In a 32 A breaker, all the current runs through a coil that pulls an armature on a short circuit. The release trips at about 810 ampere-turns on AC (estimate, to be tested), and must do so between 96 and 160 A.

Datum: the coil's axis; x 0 is the inner face of the steel yoke's first leg.

- Yoke: second leg at x 19.2; its back lies 7.05 mm in front of the axis.
- Tube inside the coil: 7.6 mm outside diameter.
- Case walls: 7.45 mm to each side of the axis.
- Connections: two flat copper strips, with their faces 6.55 mm behind the axis. One is 6 mm wide and ends at x 3; the other is 8 mm wide and starts at x 16.2. Both are centred on the axis, and the coil is welded to them.

The breaker may lose 5 W at 32 A, of which the other parts take about 3.1 W (estimate). Faults reach 10 kA. We build 500,000 a year.

The number of turns follows from the trip current. Six turns trip at 810 / 6 = 135 A, inside the band; five would need 162 A, which is too much. Seven of this wire would be 20.7 mm long, and the yoke leaves 19.2 mm.

The coil is wound from 2.5 mm copper wire. Its 0.21 m loses 0.0175 x 0.21 / 4.9 x 32² = 0.77 W, within the 1.9 W that remain.

At 5.3 mm mean radius the coil clears the tube by 0.25 mm and the yoke's back by 0.5 mm. Its outside then lies 6.55 mm from the axis, exactly level with the strips. Each end can therefore run straight off the coil on a tangent, 3 mm across its strip, and be welded without another bend.

The pitch of 2.6 mm leaves 0.1 mm between turns, so the wire is varnished against shorts. The ends stay bare for welding.

The part in FreeCAD (millimetres):

```python
"""Coil. Z is its axis, the brief's x; the origin lies at x 1.8, and +X points back to the strips."""

import math

import FreeCAD as App
import Part
from FreeCAD import Vector

WIRE_D = 2.5
COIL_R = 5.3
COIL_PITCH = 2.6
TURNS = 6
LEAD = 3
wire = WIRE_D
radius = COIL_R
pitch = COIL_PITCH
turns = TURNS
first = LEAD
last = LEAD

coil = Part.makeHelix(pitch, pitch * turns, radius)
start = Vector(radius, 0, 0)
end = Vector(radius, 0, pitch * turns)

# Whole turns: the coil has the same direction at both ends
direction = Vector(0, 2 * math.pi * radius, pitch).normalize()
leg_start = start - direction * first
leg = Part.makeLine(leg_start, start)
tail = Part.makeLine(end, end + direction * last)
path = Part.Wire([leg] + coil.Edges + [tail])

profile = Part.Wire([Part.Circle(leg_start, direction, wire / 2).toShape()])
result = path.makePipeShell([profile], True, False)
Part.show(result)
```
